Design the cladding for the ends of an air-conditioner cabinet, two per unit and 600 a year, which one person must be able to lift off, so keep it under 15 kg without its lining. It lies on the outside of two posts whose outer edges are 870 mm apart and which are 45 mm wide, between a lower and an upper rail 1,870 mm apart; 4.8 mm screws go into the posts 35 mm from their outer edges, at 150.5, 784.5, 1,085.5 and 1,719.5 mm above the lower rail, and door hinges occupy the first 20 mm of the front post. Inside, a cross wall stands on the lower rail; its rear face is 62 mm behind the front post's outer edge, and its end stops 5 mm short of the cladding. Fans may pull on it with 300 Pa, it is in view in a dry room, and a 25 mm foam lining is glued inside, above the cross wall.

Weight picks the gauge. At 820 x 1,868 mm, 1 mm steel weighs about 12 kg, and 1.5 mm would weigh 18. So it is 1 mm DC01, laser-cut, folded and powder-coated.

The upright edges stay flat and lap each post by 20 mm. They start 25 mm in from the corner, which leaves 5 mm beside the hinges. Top and bottom edges turn inward by 20 mm to stiffen the sheet where no screws hold it. These flanges are 742 mm long, so they pass between the posts and start 2 mm behind the cross wall, and they clear each rail by 1 mm.

Suction adds up to 300 Pa × 1.53 m² = 460 N, inward onto the posts. Eight screws in 5.3 mm holes keep the edges down.

CAD program (CadQuery, mm):

```python
"""Side panel. The origin is the middle of its outer face, 935 mm above the lower rail; y runs along its height and z inward."""

import math

import cadquery as cq

SIDES = (-1, 1)
D, H = 870, 1950
T, SKIN = 2, 1  # sheet gauges
PANEL_RADIUS = 2
CLEAR = 5.3
RAIL = 40
PANEL_H = H - 2 * RAIL - 2
PANEL_EDGE = 25
PANEL_LINE = 35
PANEL_END = 150
SIDE_FLANGE = 20
FRONT = 58

PANEL_LEVELS = [i * (PANEL_H + T) / 4 + j * (PANEL_H / 4 - PANEL_END) for i in SIDES for j in SIDES]

span = D
height = PANEL_H
t = SKIN
rim = SIDE_FLANGE
setback = FRONT + 3 * T  # 2 mm behind the cross wall
screws = [(s * (span / 2 - PANEL_LINE), level) for s in SIDES for level in PANEL_LEVELS]

x, y = span / 2 - setback, height / 2 - t - PANEL_RADIUS
outer = PANEL_RADIUS + t
bend = math.sqrt(0.5)

flange = (
    cq.Workplane("YZ")
    .moveTo(y, 0)
    .threePointArc((y + outer * bend, outer * (1 - bend)), (y + outer, outer))
    .lineTo(y + outer, rim)
    .lineTo(y + PANEL_RADIUS, rim)
    .lineTo(y + PANEL_RADIUS, outer)
    .threePointArc((y + PANEL_RADIUS * bend, outer - PANEL_RADIUS * bend), (y, t))
    .close()
    .extrude(x, both=True)
)

sheet = (
    cq.Workplane("XY")
    .rect(span - 2 * PANEL_EDGE, 2 * y)
    .extrude(t)
    .union(flange)
    .union(flange.mirror("XZ"))
)

holes = cq.Workplane("XY").pushPoints(screws).circle(CLEAR / 2).extrude(t, both=True)

result = sheet.cut(holes)
```
